Design a propeller that lifts when it turns anticlockwise, seen from above. Two go on each quadcopter, so 40,000 a year, plus spares: people break them.

It should give 8.5 N at 8,300 rpm for 0.125 N·m or less, and spend most of its life in hover at 3.6 N and about 5,350 rpm. The neighbouring axes are 318 mm away. Stay within 260 mm diameter.

The hub stands on a flat 12 mm seat. From there a stud rises, 8 mm in diameter with two flats 7 mm apart, for 5.5 mm. An M6 thread follows, on which a nut clamps the hub through a 12 mm washer. The flats take the torque, with peaks of 0.15 N·m. Expect dust, grass and sun.

Twisted blades in these numbers call for injection moulding. PA6-GF30 keeps thin blades stiff.

The diameter is 240 mm. With a thrust coefficient of 0.11 that gives 8.5 N at 8,300 rpm, to be confirmed on a thrust stand. The blade angle falls from 25° at a radius of 29 mm to 8° at the tip, which keeps the pitch near 110 mm over the outer half. The sections are cambered and hollow underneath.

Each blade carries half the thrust, and its bending grows toward the hub. So the thickness rises from 1 mm at the tip to 3.4 mm at a radius of 10 mm. The trailing edge is 0.7 mm, so that the mould still fills.

The hub is 14 mm across and 6 mm high. That is 0.5 mm taller than the stud's flats, so the nut clamps the hub and not the stud. Its bore follows stud and flats with 0.15 mm of play. The gate is a skin across the top of the bore and is drilled out at 8.2 mm.

CAD program (CadQuery, mm):

```python
"""CCW propeller."""

import math
import cadquery as cq

DRILL_POINT = 0.3  # its length, in diameters
STUD_D = 8
STUD_FLATS = 7
HUB_D, HUB_H, HUB_PLAY = 14, 6, 0.15
BLADE = [(5, 8, 3.6, 0), (10, 10, 3.4, 4), (18, 15, 3, 19), (29, 21, 2.6, 25), (43, 25, 2.4, 22), (60, 24, 2.1, 16), (80, 21, 1.8, 12),
         (100, 16, 1.5, 10), (112, 12, 1.2, 9), (118, 8, 1.1, 8.5), (120, 4, 1, 8)]  # radius, width, thickness, pitch angle
AEROFOIL = [(0.03, 0.47), (0.12, 0.83), (0.3, 1), (0.65, 0.68), (1, 0)]  # share of the width from the nose, share of the thickness
BLADE_CAMBER, TRAILING_EDGE = 0.055, 0.7  # hollow underneath; the edge is as thin as the mould fills
HUB_MOUTH_D, HUB_GATE_T = 8.2, 0.6  # the gate, a skin across the bore, is drilled out


def blade_section(radius, width, thick, pitch):
    """An aerofoil across the blade; its leading edge is toward +y."""
    slope = math.tan(math.radians(pitch))
    arch = BLADE_CAMBER * width * (1 + slope ** 2) if radius > HUB_D else 0
    stations = [(t, share, 1) for t, share in reversed(AEROFOIL)] + [(0, 0, 0)] + [(t, share, -1) for t, share in AEROFOIL]
    skin = [cq.Vector(radius, width * (0.5 - t), width * (0.5 - t) * slope + 4 * arch * t * (1 - t) + way * (share * thick + t ** 2 * TRAILING_EDGE) / 2)
            for t, share, way in stations]
    return cq.Wire.assembleEdges([
        cq.Edge.makeSpline(skin, parameters=[1 - way * math.sqrt(t) for t, _, way in stations]),
        cq.Edge.makeLine(skin[-1], skin[0]),
    ])


def hub_bore():
    """8 mm with two flats."""
    return (
        cq.Workplane("XY")
        .cylinder(2 * HUB_H, (STUD_D + HUB_PLAY) / 2)
        .intersect(cq.Workplane("XY").box(2 * STUD_D, STUD_FLATS + HUB_PLAY, 2 * HUB_H))
    )


def hub_mouth():
    """The drilled mouth of the bore, with the cone of the drill point."""
    bottom = HUB_H / 2 - HUB_GATE_T
    return (
        cq.Workplane("XZ")
        .polyline([
            (0, bottom - DRILL_POINT * HUB_MOUTH_D),
            (HUB_MOUTH_D / 2, bottom),
            (HUB_MOUTH_D / 2, HUB_H / 2),
            (0, HUB_H / 2),
        ])
        .close()
        .revolve(360, (0, 0), (0, 1))
    )


def make_ccw_propeller():
    """Lifts when it turns anticlockwise, seen from above; z = 0 is the middle of the hub."""
    blade = cq.Workplane(obj=cq.Solid.makeLoft([blade_section(*row) for row in BLADE]))
    return (
        cq.Workplane("XY")
        .cylinder(HUB_H, HUB_D / 2)
        .rotate((0, 0, 0), (0, 0, 1), 90)
        .union(blade)
        .union(blade.rotate((0, 0, 0), (0, 0, 1), 180))
        .cut(hub_bore())
        .cut(hub_mouth())
    )


result = make_ccw_propeller()
```
